The pelvis of an 8.3 kg walking robot joins both legs to the trunk. Two are needed a year.

Datum: midway between the hip axes, which run fore and aft at y = ±61, z = 0. x is forward, z up; mm.
- Each hip servo's rear mounting face is at x = -82, with M2.5 threads 17.3 either side of its axis at z = 2 and 24, and 11 either side at z = 49.3. Its raised face, 27 wide, stands 3.5 further back, from z = -13 to 46.
- Each front bearing hub ends at x = 42: 28 across, four M2.5 threads on a 22 circle, centred by an 8 mm pilot.
- The waist servo hangs with its mounting face at z = 62 and its shaft at x = -3. Threads: 2, 24 and 46 behind the shaft, y = ±17.3. Its raised face, 27 wide, reaches from 13 ahead of the shaft to 46 behind. Its horn, 28 across, goes up through the top.
- A bearing housing above also needs M2.5 threads at x = 13, y = ±18.5.
- The legs swing up to z = 51 between the supports.
- Cables reach the hip servos from behind. The waist servo's lead comes down through the top at about x = -49, y = -35.
- Loads: 6 N m of tilt at the waist; 10.4 N m about a hip axis.

Both supports of each hip must stay on one line, so I make the top and both walls from one sheet: 2 mm 6061-T6, laser-cut and folded at 6 mm inside radius. The walls are 124.1 mm apart inside, 0.1 mm more than servo face to hub, and the screws close that play. The two front eyes are reamed to 8 mm for the pilots.

The top lies at z = 62 to 64, clear of the legs' swing. It is 114 mm wide, but the rear wall spreads to 168 mm to reach the outer servo screws at y = 78.3. Two notches in it, 27.4 mm wide and open below, take the hip servos' raised faces. In front, two round lobes of 15 mm radius carry the hubs, with an arch between them.

An opening takes the waist servo's raised face, widened to 29 mm round the shaft for the horn to pass, and two 4.2 mm holes take clinch nuts for the housing. The lightening windows are beside the servo's rear half, and the right one also passes its lead; the top stays whole in front, where the trunk bends it most. A 52 × 12 mm slot in the rear wall lets the cables in.

CAD program (CadQuery, mm):

```python
"""Pelvis. Drawn lying on its top: z runs down the two walls from the top's upper face, which is the brief's z = 64, and y is the robot's right."""

import math
import cadquery as cq

THICK = 2.0
HARD_BEND = 3
PLAY = 0.2  # between a fork or frame and what it straddles; the screws spring it shut
CLEAR = {2: 2.2, 2.5: 2.7, 3: 3.6}  # clearance holes by screw size; M3 is coarse, as those screws cross several folds
CLINCH_HOLE = 4.2  # for self-clinching nuts and standoffs, M2.5 and M3
LEDGE = 3.5  # the mounting flanges lie this far under the two faces
DISC = 3.0
DISC_GAP = 0.5
CASE_SCREW = 2.5


class Servo:
    """nose: axis to the near end; row, stations, end_row: the flange holes; disc, circle, screw: the horn's face."""

    def __init__(self, length, thick, nose, row, stations, end_row, disc, circle, screw):
        self.length, self.thick, self.nose = length, thick, nose
        self.row, self.stations, self.end_row = row, stations, end_row
        self.disc, self.circle, self.screw = disc, circle, screw

    tail = property(lambda s: s.length - s.nose)
    flange = property(lambda s: s.thick / 2 - LEDGE)
    face = property(lambda s: s.thick / 2 + DISC_GAP + DISC)
    end = property(lambda s: s.tail - 2.8)  # the two holes across the tail
    rim = property(lambda s: s.row - 3.6)  # a bracket may reach in this far from the sides
    end_rim = property(lambda s: s.end - 3.3)  # and this far from the tail


LARGE = Servo(65.1, 46, 13, 17.3, (2, 24, 46), 11, 28, 22, 2.5)  # EX-106+
HORN_EYE = 8  # the hole in the middle of a bolt circle; where a spigot enters it, it is reamed H7
LEG_FRAME_DEPTH = 29
SPACER = 7
PIN_FLANGE = 3
PIN_SHOULDER = 2
HUB_LENGTH = 8
ROLL_SERVO_X = -(LEG_FRAME_DEPTH + SPACER + LARGE.face)
ROLL_FRONT = LEG_FRAME_DEPTH + PIN_FLANGE + PIN_SHOULDER + HUB_LENGTH
HOUSING_NOSE = (-16, 18.5)
HIP_Y = 61
PELVIS_TOP, PELVIS_HALF, PELVIS_BEND = 64, 57, HARD_BEND * THICK
PELVIS_BACK = ROLL_SERVO_X - LARGE.flange
LOBE, LOBE_NECK, ARCH_HALF, ARCH_Z = 15, 22, 26, 10
APRON_SLOTS, APRON_SLOT = [(-20, 26), (-20, 34), (-20, 42)], (12, 3.5)
APRON_VEE, APRON_VEE_WIDTH = [(1, 23), (14, 49), (29, 23)], 4
BACK_WALL_HALF, PELVIS_SLOT_Z, PELVIS_SLOT = 84, 44, (52, 12)
PELVIS_WINDOW_X, PELVIS_WINDOW_Y = (-64, -20), (28, 47)  # the top stays whole in front, where the trunk bends it most
WAIST_X = -3


class Hub(tuple):
    """A corner (x, y, r) of an outline that wraps round this circle."""


def belt(rings):
    """The straight runs of a belt round (centre, radius) rings; a ring with a positive radius lies on its left."""
    runs = []
    for (p, r), (q, s) in zip(rings, rings[1:] + rings):
        heading = math.atan2((q - p).y, (q - p).x) + math.asin((r - s) / (q - p).Length)
        right = cq.Vector(math.sin(heading), -math.cos(heading))
        runs.append((p + right * r, q + right * s))
    return runs


def outline(plane, *corners):
    """A closed wire on a plane through corners (x, y), (x, y, fillet radius) or Hub."""
    points = [cq.Vector(c[0], c[1]) for c in corners]
    sense = math.copysign(1, sum(p.cross(q).z for p, q in zip(points, points[1:] + points)))
    rings = [(p, sense * c[2] if isinstance(c, Hub) else 0) for p, c in zip(points, corners)]
    ways = [(end - start).normalized() for start, end in belt(rings)]
    for i, c in enumerate(corners):
        if len(c) > 2 and c[2] and not isinstance(c, Hub):
            a, b = ways[i - 1], ways[i]
            rings[i] = (points[i] + (b - a).normalized() * (2 * c[2] / (a + b).Length), math.copysign(c[2], a.cross(b).z))
    runs = belt(rings)
    edge = cq.Workplane(plane).moveTo(runs[0][0].x, runs[0][0].y)
    for (start, end), (following, _) in zip(runs, runs[1:] + runs):
        edge = edge.lineTo(end.x, end.y)
        if (following - end).Length > 1e-6:
            edge = edge.tangentArcPoint(following, relative=False)
    return edge.close()


def both_sides(*half, about="x"):
    """Half of a symmetric outline, and its mirror image about that axis on the way back."""
    across = 1 if about == "x" else 0
    flipped = [type(c)(-v if i == across else v for i, v in enumerate(c)) for c in half if c[across]]
    return [*half, *flipped[::-1]]


def panel(xs, ys, r):
    """A plate between two x and two y, with corners of radius r."""
    return (
        cq.Workplane("XY")
        .box(xs[1] - xs[0], ys[1] - ys[0], THICK, centered=False)
        .edges("|Z")
        .fillet(r)
        .translate((xs[0], ys[0], 0))
    )


def circle_spots(servo, count=8, at=(0, 0)):
    return [(at[0] + servo.circle / 2 * math.cos(2 * math.pi * i / count), at[1] + servo.circle / 2 * math.sin(2 * math.pi * i / count)) for i in range(count)]


def flange_spots(servo, stations, ends=False):
    return [(x, s * servo.row) for x in stations for s in (-1, 1)] + [(servo.end, s * servo.end_row) for s in (-1, 1) if ends]


corner = PELVIS_BEND + THICK
back, front = PELVIS_BACK + PELVIS_BEND, ROLL_FRONT + PLAY / 2 - PELVIS_BEND
upright = lambda x: cq.Plane(origin=(x, 0, PELVIS_TOP), xDir=(0, -1, 0), normal=(1, 0, 0))  # the robot's y and z on a wall

# the top and its two bends
top = (
    cq.Workplane("XZ")
    .moveTo(back, THICK)
    .lineTo(front, THICK)
    .radiusArc((front + PELVIS_BEND, corner), -PELVIS_BEND)
    .lineTo(front + corner, corner)
    .radiusArc((front, 0), corner)
    .lineTo(back, 0)
    .radiusArc((back - corner, corner), corner)
    .lineTo(back - PELVIS_BEND, corner)
    .radiusArc((back, THICK), -PELVIS_BEND)
    .close()
    .extrude(PELVIS_HALF, both=True)
)
top = top.cut(panel((WAIST_X - LARGE.end_rim, WAIST_X + LARGE.nose + 0.5), (-LARGE.rim, LARGE.rim), 2))
for s in (-1, 1):
    top = top.cut(panel(PELVIS_WINDOW_X, sorted(s * y for y in PELVIS_WINDOW_Y), 6))
top = (
    top.copyWorkplane(cq.Workplane("XY"))
    .pushPoints([(WAIST_X, 0)])
    .circle((LARGE.disc + 1) / 2)
    .cutBlind(THICK)
    .pushPoints([(WAIST_X - x, y) for x, y in flange_spots(LARGE, LARGE.stations)])
    .circle(CLEAR[CASE_SCREW] / 2)
    .cutBlind(THICK)
    .pushPoints([(WAIST_X - x, y) for x, y in both_sides(HOUSING_NOSE)])
    .circle(CLINCH_HOLE / 2)
    .cutBlind(THICK)
)

# the apron
apron = (
    outline(
        upright(front + PELVIS_BEND),
        *both_sides((PELVIS_HALF, PELVIS_TOP - corner), (PELVIS_HALF, LOBE_NECK, 8), Hub((HIP_Y, 0, LOBE)), (ARCH_HALF, ARCH_Z, 4), about="y"),
    )
    .extrude(THICK)
    .pushPoints([spot for s in (-1, 1) for spot in circle_spots(LARGE, at=(s * HIP_Y, 0))])
    .circle(CLEAR[LARGE.screw] / 2)
    .cutBlind(THICK)
    .pushPoints([(-HIP_Y, 0), (HIP_Y, 0)])
    .circle(HORN_EYE / 2)
    .cutBlind(THICK)
    .pushPoints(APRON_SLOTS)
    .slot2D(*APRON_SLOT)
    .cutBlind(THICK)
)
for a, b in zip(APRON_VEE, APRON_VEE[1:]):
    apron = (
        apron.pushPoints([((a[0] + b[0]) / 2, (a[1] + b[1]) / 2)])
        .slot2D(math.dist(a, b) + APRON_VEE_WIDTH, APRON_VEE_WIDTH, math.degrees(math.atan2(b[1] - a[1], b[0] - a[0])))
        .cutBlind(THICK)
    )

# the wall for the hip roll servos
low, high = LARGE.stations[0] - 6, PELVIS_TOP - corner
back_wall = (
    outline(
        upright(back - corner),
        *both_sides((PELVIS_HALF, high), (PELVIS_HALF, high - 2, 0.9), (BACK_WALL_HALF, high - 2, 4), (BACK_WALL_HALF, low, 3),
                    (HIP_Y + LARGE.rim, low, 2), (HIP_Y + LARGE.rim, LARGE.end_rim, 1), (HIP_Y - LARGE.rim, LARGE.end_rim, 1), (HIP_Y - LARGE.rim, low, 2),
                    (2 * HIP_Y - BACK_WALL_HALF, low, 3), (ARCH_HALF, high - 24, 8), about="y"),
    )
    .extrude(THICK)
    .pushPoints([(s * HIP_Y + y, x) for s in (-1, 1) for x, y in flange_spots(LARGE, LARGE.stations[:2], ends=True)])
    .circle(CLEAR[CASE_SCREW] / 2)
    .cutBlind(THICK)
    .pushPoints([(0, PELVIS_SLOT_Z)])
    .slot2D(*PELVIS_SLOT)
    .cutBlind(THICK)
)

result = top.union(apron).union(back_wall)
```
